On the back of a robot's gripper frame, a round spacer joins the gripper to the arm. We want the opening around its foot covered, so that hoses and loose parts can't catch there.

Datum: the frame's back face, on the spacer's axis. M5 threads lie at ±122 mm along the frame and ±105 mm across it. Above and below, flat covers stand 250 mm apart. They reach 150 mm back from the datum and are 208 mm wide there, so those two sides are already covered, but for a window in the middle of each: 120 mm along the frame by 70 mm, centred 70 mm back from the datum.

The spacer is 100 mm thick, with a 160 mm flange at each end. It is already on the arm when the gripper, with your cover fitted, is slid over it. The cover carries no load but shakes with the arm. It counts toward the payload, so keep it light. 1,500 a year.

With two sides left to the neighbours, the part is a strip bent to a hat shape: two feet, two walls and a roof. That alone isn't enough: the covers' windows, 120 by 70 mm, still let hoses and loose parts in, so the covers' designer is asked to cut both without them. In their 3 mm sheet that adds 67 g each. The hood is laser-cut from 2 mm aluminium 5052-H32, bent four times and powder coated.

The roof is 150 mm high, level with the ends of the covers, and 202 mm wide, just inside their 208. The strip is 249 mm wide and slips between them with 0.5 mm on each side.

The hole in the roof decides the assembly. It must pass the spacer's flange, not only its waist, so it is 166 mm across and leaves 3 mm all round as the flange goes through. Beside it the roof keeps 16 mm to each wall, enough to stay clear of the bends.

Once the gripper is on, though, the roof stands round the 100 mm waist, and its hole alone would leave a ring 33 mm wide, where thin hoses and loose parts can still catch. Two half plates of the same sheet close it to 2 mm. Together they are 190 mm along the frame by 230 mm across it, with a 104 mm hole for the waist and 1 mm between them. Four M4 rivet nuts, set in the roof after coating, hold them at ±45 mm along the frame and ±100 mm across it, so that each half is screwed down at both its ends. The screws get locking compound, since the hood shakes with the arm. The halves are screwed on after the gripper is in place, and come off before it does. They add 0.19 kg. Each has two 4.5 mm holes for its screws, and lies on the nuts' heads, 1 mm off the roof. The halves are pieces of their own, so the model below is the hood alone, with the nuts' four 6.2 mm holes.

The feet reach 36 mm out from the walls' middle. Their 5.5 mm holes lie 22 mm out, where a screwdriver passes the wall freely.

The model, in FreeCAD:

```python
"""Spacer hood."""

import FreeCAD as App
import Part
from FreeCAD import Vector


def corners(u, v):
    return (u, v), (-u, v), (-u, -v), (u, -v)


CENTRE = ((0, 0),)
SPACER_D = 160
BEAM = (1300, 250)
RAIL_Y = 105
BACK_T, HOOD_X, HOOD_H, HOOD_FOOT, HOOD_W = 2, 100, 150, 36, BEAM[1] - 1  # the hood stands over the spacer's foot
HOOD_BOLTS = corners(HOOD_X + 22, RAIL_Y)
ROOF_NUTS = corners(45, 100)  # M4 rivet nuts for the two half plates round the spacer's waist; their holes leave room for the coat
HOOD_HOLES = [(BACK_T, 5.5, HOOD_BOLTS), (HOOD_H, SPACER_D + 6, CENTRE), (HOOD_H, 6.2, ROOF_NUTS)]  # top, diameter, points


def round_bends(shape, places, radius):
    """Rounds the edges along y that pass through the places (x, z)."""
    edges = [e for e in shape.Edges
             if any(e.CenterOfMass.distanceToPoint(Vector(x, 0, z)) < 0.01 for x, z in places)]
    return shape.makeFillet(radius, edges)


def bent_strip(thickness, width):
    """Sheet in the shape of a hat, bent at an inner radius of 1.5 thicknesses."""
    inside = HOOD_X - thickness / 2
    outside = HOOD_X + thickness / 2
    end = HOOD_X + HOOD_FOOT
    half = [(inside, HOOD_H - thickness), (inside, 0), (end, 0),
            (end, thickness), (outside, thickness), (outside, HOOD_H)]
    profile = half + [(-x, z) for x, z in reversed(half)]
    points = [Vector(x, -width / 2, z) for x, z in profile]
    face = Part.Face(Part.makePolygon(points + points[:1]))
    strip = face.extrude(Vector(0, width, 0))

    inner = [(side * x, z) for side in (-1, 1)
             for x, z in ((outside, thickness), (inside, HOOD_H - thickness))]
    outer = [(side * x, z) for side in (-1, 1)
             for x, z in ((inside, 0), (outside, HOOD_H))]
    strip = round_bends(strip, inner, 1.5 * thickness)
    return round_bends(strip, outer, 2.5 * thickness)


piece = bent_strip(BACK_T, HOOD_W)
holes = [Part.makeCylinder(d / 2, BACK_T + 2, Vector(x, y, top - BACK_T - 1))
         for top, d, points in HOOD_HOLES for x, y in points]

result = piece.cut(holes)
Part.show(result)
```
